A 180 kg welding robot hangs upside down under a boom. This part is the seat between them. Zero is the robot's axis at the seat; y runs along the boom, toward its free end.

Robot: a 343 mm square sole, with M16 bolts on a 300 mm square and two 12 mm dowels at x = ±150, y = −90, which must stand 12 mm out of the seat. The bolts' heads are on the boom's side.

Boom: a box section 250 mm wide, welded on above. An end plate closes it at y = 205, and a bracket for a 7 kg feeder is welded on at x = −215.

The robot can tip the seat with 2.7 kNm in any direction and twist it with 3.3 kNm. The seat must be flat after welding. 200 a year.

The bolts stand 150 mm out and the boom's walls 125 mm, so the heads sit outside the box with 11 mm left for its weld, and a spanner reaches them. The plate is 430 × 410 mm: out to the feeder's bracket on one side and up to the end plate in front.

Tipping over a corner loads one bolt with 2,700 / 0.424 = 6.4 kN, and the hanging weight adds 0.5 kN. With a 25 mm lever from the wall, a strip 80 mm wide and 30 mm thick sees 14 MPa. The thickness also gives each dowel an 18 mm seat in a blind hole.

Four M16 bolts at 60 kN hold 7.6 kNm by friction, so the dowels only locate.

The S235 blank is flame-cut and welded first. Only then is the seat faced and the holes drilled and reamed, because welding pulls the plate out of flat.

The model, in CadQuery:

```python
"""Mounting plate, drawn upside down: z points down into the robot, the seat is at z = 0 and the boom's side at z = -30."""

import math
import cadquery as cq

CLEARANCE = {16: 18}
BOOM_REACH = 1250
FOOT_PITCH = 300
MOUNT_BOLT_SIZE, MOUNT_BOLT_GRIP = 16, 30
MOUNT_DOWEL_POINTS = [(-150, -90), (150, -90)]
MOUNT_DOWEL_SIZE, MOUNT_DOWEL_LENGTH, MOUNT_DOWEL_GRIP = 12, 30, 12
BOOM_FRONT, END_PLATE_THICK, END_PLATE_HALF = -1470, 15, 215
MOUNT_PLATE_HALF = -(BOOM_FRONT + END_PLATE_THICK) - BOOM_REACH
CORNER_RADIUS = 2


def reamed(d, depth):
    """A reamed hole whose mouth is at z = 0; in a jig, the reamer goes down to the twist drill's point."""
    r, floor = d / 2, -depth - 1
    pilot = r - 0.1
    point = floor - pilot * math.tan(math.radians(31))
    return (
        cq.Workplane("XZ")
        .polyline([(0, 0), (r, 0), (r, floor), (pilot, floor), (0, point)])
        .close()
        .revolve(360, (0, 0), (0, 1))
    )


thick = MOUNT_BOLT_GRIP

plate = (
    cq.Workplane("XY", origin=(0, 0, -thick))
    .box(2 * END_PLATE_HALF, 2 * MOUNT_PLATE_HALF, thick, centered=(True, True, False))
    .edges("|Z")
    .fillet(CORNER_RADIUS)
    .faces(">Z")
    .workplane(origin=(0, 0, 0))
    .rect(FOOT_PITCH, FOOT_PITCH, forConstruction=True)
    .vertices()
    .hole(CLEARANCE[MOUNT_BOLT_SIZE])
)

dowel_hole = reamed(MOUNT_DOWEL_SIZE, MOUNT_DOWEL_LENGTH - MOUNT_DOWEL_GRIP + 0.5)
for x, y in MOUNT_DOWEL_POINTS:
    plate = plate.cut(dowel_hole.translate((x, y, 0)))

result = plate
```
